- Job: line the hole in a pool cleaner's hood where the hose spigot comes out, and lead the eye and the hose cuff into it.
- Datum: the hole's axis and its top plane.
- The hood's hole is 50.2 mm across from 4.3 to 7 mm below the plane. Above that a cone opens to 61.8 mm at 1.5 mm below, and from there the wall widens slightly, to 62.3 mm at the plane. The hood is free underneath.
- A spigot up to 38.7 mm across turns in the hole. Its axis leans 6 degrees to the hole's and crosses it at the plane.
- The hose cuff, 43.6 mm across at its lower edge, stops about 7 mm above the plane.
- Loads: knocks from the cuff as the hose is pushed on.
- Pool water, chlorine and strong sun.
- 20,000 a year, fitted by hand from above.

The collar has to stay in a plain hole and never touch the turning spigot. I make it a funnel with a short skirt, injection moulded in ASA, which stands sun and pool water.

The bore is 46 mm. That leaves 3.6 mm round the spigot, and still more than 2.5 mm where the 6 degree lean brings them closest. The funnel opens to 58 mm inside and rests on the hood's cone, so a knock from the cuff goes into the hood.

The skirt is 1.9 mm thick and 50 mm across. A bead of 51 mm at its lower end snaps under the hood's edge, 7 mm down. It has to close by 0.8 mm on 51 on the way in, and a taper below the bead leads it in. A closed skirt is too stiff to fit by hand. Taken as a thin tube of 24 mm mean radius, pressed in at its end, with ASA at 2,200 MPa, it needs about 7.6 N per mm round to give 0.4 mm a side, or 1.15 kN in all. On the taper's 31 degrees, with friction of 0.3, that is a push of about 1.3 kN, where a hand gives some 200 N. So one slit 3 mm wide runs right through funnel and skirt. Closing by 0.8 mm takes 2.5 mm off the girth, so the slit has room, and a pinch of about 5 N at its ends closes it. It springs open again under the hood's edge. A hard knock can shut the slit on the hood's cone, but the collar then sinks only 0.2 mm, stands as a closed ring and still clears the spigot by 2 mm. Two side cores form the bead, and the slit widens a little toward the top, so that the core draws out of it.

The part in CadQuery (millimetres):

```python
"""Collar."""

import cadquery as cq

COLLAR_R = 31
COLLAR_BORE_R = 23
SLIT_W = 3  # closing the bead by 0.8 mm takes 2.5 mm off its girth

r = COLLAR_BORE_R
collar = (
    cq.Workplane("XZ")
    .polyline([
        (r, -9), (r + 1.6, -9), (r + 2.5, -7.5), (r + 2.5, -7.05), (r + 1.97, -7.05), (r + 2.02, -4.3),
        (COLLAR_R - 0.2, -1.5), (COLLAR_R, -0.2), (COLLAR_R - 0.3, 0.3), (COLLAR_R - 1.8, 0.3), (r + 0.2, -2.4),
    ])
    .close()
    .revolve(360, (0, 0, 0), (0, 1, 0))
)

# A slit through funnel and skirt lets the bead close by hand; it widens toward the top for draft
w = SLIT_W / 2
slit = (
    cq.Workplane("YZ")
    .polyline([(-w, -10), (w, -10), (w + 0.1, 1), (-w - 0.1, 1)])
    .close()
    .extrude(COLLAR_R + 1)
)

result = collar.cut(slit)
```
